When a transfer switch is padlocked in its off position, a bolt has to stop the main shaft. This disc turns with the shaft and receives the bolt.

Datum: shaft axis, angles from +x with the switch at 0, rear face z = 0.

- The shaft's hub has an 18 mm core and two dogs, each 55° wide and 27 mm across, centred on 0° and 180°.
- The bolt comes from behind at -40°. It is 4 mm wide, and its nose is 29 mm from the axis. Pulled out, it spans z -0.5 to 7.5.
- It must enter despite about 2.4° of backlash either way, and only near 0: the mechanism tips over at 54°.
- A fixed tower backs the bolt, at the disc's level from radius 37 mm outwards.
- A plastic dial lies in front, with two 2.9 mm pegs at radius 20, at 80° and 200°.
- A forced hand lever puts 15 N m on the shaft.
- 12,000 a year.

The disc is blanked from 2.5 mm S355 and zinc-plated. It is 72 mm in diameter, which leaves about 1 mm to the tower, so the bolt is loaded close to its support. At a radius of about 35 mm the 15 N m become 430 N.

The notch is 10 mm wide for a 4 mm bolt. That gives about 5° either way: twice the backlash, and far short of 54°. Its floor at radius 28 mm leaves 1 mm in front of the bolt's nose. The corners are rounded to 1.25 mm.

The centre hole follows the hub's core and dogs with 0.1 mm all round, so the torque passes without a key or weld. At a mean radius of 11.25 mm each dog carries 670 N on about 3.3 x 2.5 mm, or 80 MPa.

Two 3 mm holes take the dial's pegs.

The model, in OpenSCAD:

```openscad
// Lock disc. Its notch takes the bolt within about 5 degrees of 0, twice the shaft's backlash.

$fn = 180;
eps = 0.01;

RIB_ROOT = 0.6;
PIVOT_PLAY = 0.1;
DOG_ANGLE = 55;
DISC_T = 2.5;
DISC_D = 72;
DISC_NOTCH = 10;
SOCKET_FLANGE = 27;
SOCKET_CORE = 18;
LOCK_ANGLE = -40;
BOLT_NOSE = 29;

function polar(radius, angle) = radius * [cos(angle), sin(angle)];

// A profile with its sharp corners rounded, inner and outer.
module eased(r) {
    offset(r = r) offset(delta = -r)
        offset(r = -r) offset(delta = r)
            children();
}

// Two opposite clutch dogs, the first beginning at the angle start.
module dogs(start, outside) {
    intersection() {
        circle(d = outside);
        for (angle = [start, start + 180])
            polygon([[0, 0], polar(outside, angle), polar(outside, angle + DOG_ANGLE)]);
    }
}

// A rectangle that lies along the lock bolt's radius.
module lock_rect(r0, r1, width) {
    rotate(LOCK_ANGLE)
        translate([r0, -width / 2])
            square([r1 - r0, width]);
}

module dial_pegs() {
    for (s = [1, -1])
        translate(polar(20, LOCK_ANGLE + s * 120))
            circle(d = 3);
}

// The section of the shaft's hub: a core with two dogs.
module hub_outline(play = 0) {
    offset(delta = play / 2)
        eased(RIB_ROOT) {
            circle(d = SOCKET_CORE);
            dogs(-DOG_ANGLE / 2, SOCKET_FLANGE);
        }
}

module disc() {
    difference() {
        linear_extrude(DISC_T)
            eased(DISC_T / 2)
                difference() {
                    circle(d = DISC_D);
                    lock_rect(BOLT_NOSE - 1, DISC_D, DISC_NOTCH);
                }
        translate([0, 0, -eps])
            linear_extrude(DISC_T + 2 * eps) {
                hub_outline(2 * PIVOT_PLAY);
                dial_pegs();
            }
    }
}

disc();
```
